Closing the tip of a pallet truck's fork, this piece also holds an M18 optical sensor on the centreline, 55 mm above the floor, and props the tongue above it. The tongue is 4 mm thick with its underside at 76 mm, and narrows from 120 mm at its root to 76 mm at the tip; the fork's side walls end 65 mm behind the tip with their inner faces 71 mm from the centreline, reach down to 30 mm, and have an inside bend radius of 8 mm at the top. Against each wall's inner face lies a 6 mm spine, from 31 to 67 mm above the floor, which ends level with the wall. A pallet that is only part entered can press on the tip with 3.7 kN, the tip bumps into pallets now and then, and 600 pieces are needed a year.

The tongue alone is a 4 mm sheet and would bend under 3.7 kN at 65 mm, so the closing piece must work as its webs. I fold a 4 mm S355 strip, 42 mm high, into a front 76 mm wide over its corners and two wings that flare back at 30° to the side walls. Webs and tongue together have a section modulus of about 5,000 mm³ at the root: 240 N m gives 48 MPa.

Each wing's end touches the seam between wall and spine, at its inner corner only. The open vee beside it takes the weld.

The upper rear corners are chamfered 8 mm, or they would stand 2 mm out of the channel's rounded shoulder, whose outside radius is 12 mm. The lower edge stops at 34 mm, 4 mm above the walls' lower edge. The sensor screws into a thread in the front, so it needs only one lock nut behind. The strip is small enough to tumble after folding.

The part in build123d (millimetres):

```python
"""Fork nose. Closes the tip and carries its sensor. Its wings are the tongue's webs: they are welded, in the vee that they leave, to the ends of walls and spines"""

from math import radians, sin, tan
from build123d import *

SENSOR_THREAD = 18
FORK_R = 8
FORK_H = 50
FORK_L = 1150
FORK_TOP = 80
FORK_T = 4
WALL_END_Y = 1085
NOSE_X = 38
NOSE_FLARE = 30
TIP_SENSOR_Z = 55


def both_sides(right):
    """The corners of a symmetric outline, from those of its right half."""
    return [(-c[0], *c[1:]) for c in right[::-1] if c[0]] + list(right)


def contour(*corners):
    """A face through corners (u, v), or (u, v, radius) where they are rounded."""
    with BuildSketch() as face:
        Polygon(*[c[:2] for c in corners], align=None)
        for u, v, radius in (c for c in corners if len(c) > 2):
            fillet(face.vertices().sort_by_distance((u, v, 0))[0], radius)
    return face.sketch


def bent(corners, thickness, radius):
    """The section of a folded sheet: one face runs through the corners, and the metal lies to its left."""
    points = [Vector(c) for c in corners]
    ways = [(b - a).normalized() for a, b in zip(points, points[1:])]
    near, far = [], []
    for p, before, after in zip(points, ways[:1] + ways, ways + ways[-1:]):
        q = p + Vector(0, 0, 1).cross(before + after) * (thickness / (1 + before.dot(after)))
        turn = before.cross(after).Z
        radii = ((), ()) if abs(turn) < 1e-9 else ((radius + thickness,), (radius,))[::1 if turn > 0 else -1]
        near.append((p.X, p.Y, *radii[0]))
        far.append((q.X, q.Y, *radii[1]))
    return contour(*near, *far[::-1])


def pad(plane, sketch, start, end, mode=Mode.ADD):
    """Extrudes a sketch on a plane, from one height above it to another."""
    extrude(plane.offset(start) * sketch, end - start, dir=plane.z_dir, mode=mode)


def bosses(plane, places, d, start, end, mode=Mode.ADD):
    with BuildSketch() as circles:
        with Locations(*places):
            Circle(d / 2)
    pad(plane, circles.sketch, start, end, mode)


def bores(plane, places, d, start, end):
    bosses(plane, places, d, start, end, Mode.SUBTRACT)


XY = Plane.XY
XZ = Plane.XZ

run = FORK_L - WALL_END_Y - FORK_T * sin(radians(NOSE_FLARE))
top, end = FORK_TOP - FORK_T, WALL_END_Y - FORK_L
with BuildPart() as nose:
    pad(XY, bent(both_sides([(NOSE_X, 0), (NOSE_X + run * tan(radians(NOSE_FLARE)), -run)])[::-1], FORK_T, FORK_R), FORK_TOP - FORK_H + 4, top)
    bores(XZ, [(0, TIP_SENSOR_Z)], SENSOR_THREAD, 0, FORK_T)
    chamfer(nose.edges().filter_by(lambda e: e.center().Y < end + FORK_T and abs(e.center().Z - top) < 0.01), FORK_R)

result = nose.part
```
